In a toy's battery bay, this piece joins one pole of an AA cell to a soldered lead; 200,000 are needed a year. Measured from the cell's axis at the bay's end wall, it drops into a slot 13 wide and 0.6 deep that is open below and ends at a ceiling 7.5 up. The roof there is 1.5 thick, with an opening of 4.2 × 1 for the lead's connection; the end wall below is 1.5 thick too. Plastic lips in front of the slot stop the cell's body 2.3 from the wall. A plus pole stands out 1.0 at least, and must make contact; a reversed cell's flat end must not. The same piece also serves the minus end, where it carries a soldered coil spring of 4.6 bore. It sees 6 N and up to 1.1 A.

The contact point has a narrow window. The shortest plus pole reaches to 1.3 mm from the wall and a flat end stops at 2.3, so I put the tip at 1.8, with 0.5 to spare either way while the plate lies against the wall. A plate 0.4 thick with an embossed cone 1.4 high does that. The plate is 0.2 loose in its slot, though: a plus pole pushes it back, but a flat end may find the tip at 2.0, which still leaves a gap of 0.3. The cone is 4.6 across at its foot, which also centres the spring, so one piece serves both ends.

It is stamped from soft DC01 strip, which takes the deep emboss and a tight fold, and is nickel plated against corrosion and for soldering. The plate is 12.7 wide and 14 high. Since the slot is open below, something must hold the plate up: a tab 3.6 wide passes through the roof and is bent over the end wall at an inner radius of 0.2. A 1.5 mm hole in the tab takes the lead.

The part in CadQuery (millimetres):

```python
"""End contact, drawn as fitted: its tab goes through the roof straight and is bent afterwards.

The origin is on the cell's axis at the end wall; y points up in the bay, and z (UP below) from the wall toward the cell.
"""

import math
import cadquery as cq

UP = (0, 0, 1)
CELL_PITCH = 14.8
CELL_Z = 12.4
CONTACT_T, CONTACT_W, CONTACT_H, CONTACT_BUTTON, CONTACT_TAB = 0.4, 13, 14, (1.8, 1.4), (3.6, 5.6, 1.5)
CONTACT_CORNER, CONTACT_BEND = 0.3, 0.2
BAY_Z = 19.9
BAY_T = 1.5


def slab(x=(-90, 90), y=(-90, 90), z=(-20, 160)):
    return (
        cq.Workplane("XY", origin=(x[0], y[0], z[0]))
        .box(x[1] - x[0], y[1] - y[0], z[1] - z[0], centered=False)
    )


def contact_outline(cells):
    """Corners of a flat contact plate for one or two cells, about the middle of their axes."""
    half, top = (CONTACT_W + (cells - 1) * CELL_PITCH) / 2 - 0.15, BAY_Z - CELL_Z
    right = [(half, top - CONTACT_H), (half, top - 2), (half - 0.4, top), (CONTACT_TAB[0] / 2, top), (CONTACT_TAB[0] / 2, top + CONTACT_TAB[1])]
    return [*right, *((-x, y) for x, y in right[::-1])]


CONTACT_HOLE_Y = BAY_Z - CELL_Z + CONTACT_TAB[1] - CONTACT_TAB[0] / 2
cells = 1
bent = True

d, h = CONTACT_BUTTON
plate = (
    cq.Workplane("XY")
    .polyline(contact_outline(cells)).close()
    .extrude(CONTACT_T)
    .edges("|Z").fillet(CONTACT_CORNER)
)
plate = plate.cut(
    cq.Workplane("XY").center(0, CONTACT_HOLE_Y).circle(CONTACT_TAB[2] / 2).extrude(CONTACT_T)
)
for x in [0] if cells == 1 else [-CELL_PITCH / 2, CELL_PITCH / 2]:
    button = cq.Workplane(obj=cq.Solid.makeCone(d / 2 + h, d / 2, h, cq.Vector(x, 0, 0), cq.Vector(*UP)))
    plate = plate.union(button.translate((0, 0, CONTACT_T))).cut(button)

if bent:
    root, arc = BAY_Z + BAY_T - CELL_Z - 0.05, math.pi / 2 * (CONTACT_BEND + CONTACT_T / 2)
    leg = (
        plate.intersect(slab(y=(root + arc, 30)))
        .translate((0, -arc, 0))
        .rotate((0, root, -CONTACT_BEND), (-1, root, -CONTACT_BEND), 90)
    )
    bend = (
        cq.Workplane("XZ", origin=(0, root, 0))
        .center(0, CONTACT_T / 2)
        .rect(CONTACT_TAB[0], CONTACT_T)
        .revolve(90, (0, -CONTACT_BEND - CONTACT_T / 2), (-1, -CONTACT_BEND - CONTACT_T / 2))
    )
    plate = plate.cut(slab(y=(root, 30))).union(bend).union(leg)

result = plate
```
